Design the throwing arm of a clay thrower. Datum: the shaft axis and the surface on which the clay slides; x is right, and the arm extends rearward when latched.

- A crank plate under the root takes three M8 bolts at x = -10.5, y = -16, 22 and 60.
- The clay is 108 or 110 mm across. It rolls on a rubber strip along the left, which slots over an upright edge 2.5 mm thick, 33 mm high, with its inner face at x = -22. The strip spans y -99 to -359.
- A clip holds the clay. It must slide along x = 19 on M5 hexagon bolts, 8 mm across flats, with 3.5 mm heads below.
- A latch 18 mm wide holds the tip. Its flat left face is at x = -1 and its front edge at y = -362. It holds up to 80 N, and the returning arm must push it aside.

Spring energy is about 35 J for arm and clay together. Outdoor use; 3,000 a year.

Every gram here takes energy from the clay, and almost every feature runs lengthwise. That suits an aluminium extrusion: 6061-T6, about 0.3 kg, where steel would weigh nearly three times as much.

One section provides the 2 mm tray, the 2.5 mm rail, a stiffening lip along the right edge and a T-slot under the tray. The slot is 8.4 mm wide and 4 mm high, so it keeps the M5 heads from turning while the clip slides.

The bar is sawn to 451.5 mm and its ends are milled. At the tip, the tray forms a tooth with a square face that bears on the latch. On its other side, a 24 degree ramp pushes the latch away as the arm comes back. The root's right corner is cut off at a slant. Three 9 mm holes take the root bolts, and the arm is powder coated.

The model, in OpenSCAD:

```openscad
// Arm.

$fn = 96;

CLEAR_M8 = 9;  // clearance hole
LATCH_X = 8.5;
ARM_TURN = 1.5;
TRAY_T = 2;
TRAY_LEFT = -24.5;
TRAY_RIGHT = 51;
LIP_H = 5.5;
WALL_T = 2.5;
WALL_H = 33;
GROOVE_X = 19;
GROOVE_W = 5.5;
// under the groove, a T-slot for ISO 4017 M5 heads
TEE_W = 8.4;
TEE_H = 4;
TEE_WALL = 1.8;
ARM_ROOT = 84;
ROOT_CORNER = [0, 14];
ARM_TIP = -359;
TIP_SLANT = 11;
TOOTH_TIP = -367.5;
TOOTH_LAND = 2;
NOTCH_R = 5;
TOOTH_X = (LATCH_X + TOOTH_TIP * sin(ARM_TURN)) / cos(ARM_TURN);
ROOT_BOLTS = [for (k = [0:2]) [-10.5, -16 + 38 * k]];
TEE_FLOOR = -TRAY_T - TEE_H - TEE_WALL;
TEE_INSIDE = [
    [GROOVE_W / 2, 0],
    [GROOVE_W / 2, -TRAY_T],
    [TEE_W / 2, -TRAY_T],
    [TEE_W / 2, -TRAY_T - TEE_H]
];
TEE_OUTSIDE = [
    [TEE_W / 2 + TEE_WALL, -TRAY_T],
    [TEE_W / 2 + TEE_WALL, TEE_FLOOR]
];
eps = 0.01;

// One half of the T-slot's outline on that side of the groove, and back along the other.
function both_sides(half, side) = concat(
    [for (p = half) [GROOVE_X + side * p[0], p[1]]],
    [for (i = [len(half) - 1:-1:0]) [GROOVE_X - side * half[i][0], half[i][1]]]
);

ARM_SECTION = concat(
    [[TRAY_LEFT, -TRAY_T]],
    both_sides(TEE_OUTSIDE, -1),
    [
        [TRAY_RIGHT - TRAY_T, -TRAY_T],
        [TRAY_RIGHT - TRAY_T, -LIP_H],
        [TRAY_RIGHT, -LIP_H],
        [TRAY_RIGHT, 0]
    ],
    both_sides(TEE_INSIDE, 1),
    [
        [TRAY_LEFT + WALL_T, 0],
        [TRAY_LEFT + WALL_T, WALL_H],
        [TRAY_LEFT, WALL_H]
    ]
);
TIP_LINE = [
    [TRAY_LEFT, ARM_TIP],
    [TRAY_LEFT + WALL_T, ARM_TIP],
    [TOOTH_X - TOOTH_LAND, TOOTH_TIP],
    [TOOTH_X, TOOTH_TIP],
    [TOOTH_X, ARM_TIP + NOTCH_R],
    [TOOTH_X + 2 * NOTCH_R, ARM_TIP + NOTCH_R],
    [TRAY_RIGHT, ARM_TIP + TIP_SLANT]
];
ROOT_LINE = [[TRAY_RIGHT, ROOT_CORNER[1]], [ROOT_CORNER[0], ARM_ROOT]];

module plan() {
    linear_extrude(height = 4 * WALL_H, center = true)
        offset(r = -NOTCH_R)
            offset(delta = NOTCH_R)
                polygon(concat(TIP_LINE, ROOT_LINE, [[TRAY_LEFT, ARM_ROOT]]));
}

module arm() {
    difference() {
        intersection() {
            translate([0, ARM_ROOT + eps, 0])
                rotate([90, 0, 0])
                    linear_extrude(height = ARM_ROOT - TOOTH_TIP + 2 * eps)
                        polygon(ARM_SECTION);
            plan();
        }
        for (p = ROOT_BOLTS)
            translate([p[0], p[1], -TRAY_T - eps])
                cylinder(d = CLEAR_M8, h = TRAY_T + 2 * eps);
    }
}

arm();
```
